- Front pane of a reception robot's face. It should read as one dark, glossy surface, with the screen shining through.
- Datum: x = 0 at the middle, z = 0 at the head's nod axis.
- Head rim: a smooth opening, 144 wide and 111.5 high, 4 inside a curve through (0, 72.5), (25, 70.3), (47, 64), (63, 54.5), (70.5, 40), (74.5, 16), (76, −8), (73, −23.5), (58, −34), (30, −44), (0, −47) and its mirror image.
- Face frame behind: flat and black, 2 mm back from the rim's front. The pane is fixed to it and must not stand proud.
- Display: lit area 90 × 53, centred at z = 10.
- Camera lens: 9 across at z = 53, ends 0.4 behind the rim's front. It needs a clear view.
- Microphone: behind z = −32, needs an open path.
- Guests touch it and it is wiped daily. 50 a year.

The pane is flat, so it is laser-cut from smoked gloss acrylic sheet. The tint hides the frame and the edges of the display while the lit screen shows through. The cut needs no tool, and the sheet brings its own gloss. Alcohol crazes acrylic, first at its laser-cut edges, so the daily wipe is with a soft cloth, water and mild soap. A care card packed with each robot says so, and forbids alcohol wipes and glass cleaner.

The pane is 1.5 mm thick. A thickness of 2 mm would fill the recess and leave no room for glue or for thick sheet: extruded sheet may run 10% over, so with 0.1 mm of glue the pane would stand up to 0.3 mm proud. At 1.5 mm, sheet and glue together take 1.45 to 1.75 mm, and the pane's face lies 0.25 to 0.55 mm below the rim. The sheet must be extruded, which keeps closer to size than cast: cast sheet can run about 0.55 mm over, and would still stand about 0.15 mm proud. The lens may reach up to 0.15 mm out of the pane, but stays 0.4 mm behind the rim's front. A thinner pane bends further: a finger's press of 20 N moves the thinnest sheet about 1.3 mm in the middle of the lit area, and the display lies 2.4 mm behind it. The outline stays 0.3 mm inside the opening all round, so the head shell can slide past the pane without touching it.

Smoked acrylic would darken the camera's picture, so the lens sits in a 10 mm hole with 0.5 mm of play round it. A 2 mm hole lets sound reach the microphone. The pane is bonded to the frame, which keeps screws off the face.

The model, in FreeCAD:

```python
"""Visor. One smoked pane over the screen, with the camera's lens let in; the black face frame behind it is the mask.
It is drawn lying flat: y here is the brief's z, and z = 0 is the back of the pane, which lies on the frame."""

import FreeCAD as App
import Part
from FreeCAD import Vector

GAP = 0.3
FACE_LINE = [(0, 72.5), (25, 70.3), (47, 64), (63, 54.5), (70.5, 40), (74.5, 16), (76, -8), (73, -23.5), (58, -34), (30, -44), (0, -47)]
RIM_W = 4
VISOR_T = 1.5  # leaves room in the 2 mm recess for glue and for thick sheet
CAMERA_Z = 53
LENS_D = 9
MIC_Z = -32
MIC_PORT = 2


def closed_spline(points):
    curve = Part.BSplineCurve()
    curve.interpolate(Points=points, PeriodicFlag=True)
    return curve.toShape()


def outline_points(line, inset=0, count=48):
    """Points at even steps round a symmetric outline, given by its right half from top to bottom."""
    curve = closed_spline([Vector(x, z, 0) for x, z in line + [(-x, z) for x, z in line[-2:0:-1]]])
    steps = [curve.getParameterByLength(curve.Length * k / count) for k in range(count)]
    return [curve.valueAt(t) + curve.tangentAt(t).cross(Vector(0, 0, inset)) for t in steps]


def outline(line, inset=0, count=48):
    return Part.Face(Part.Wire([closed_spline(outline_points(line, inset, count)[::-1])]))


def visor_face():
    """The visor's outline, a gap inside the opening of the head's rim."""
    return outline(FACE_LINE, RIM_W + GAP)


visor = visor_face().extrude(Vector(0, 0, VISOR_T))
visor = visor.cut(Part.makeCylinder(MIC_PORT / 2, VISOR_T, Vector(0, MIC_Z, 0)))
visor = visor.cut(Part.makeCylinder((LENS_D + 1) / 2, VISOR_T, Vector(0, CAMERA_Z, 0)))

result = visor
Part.show(result)
```
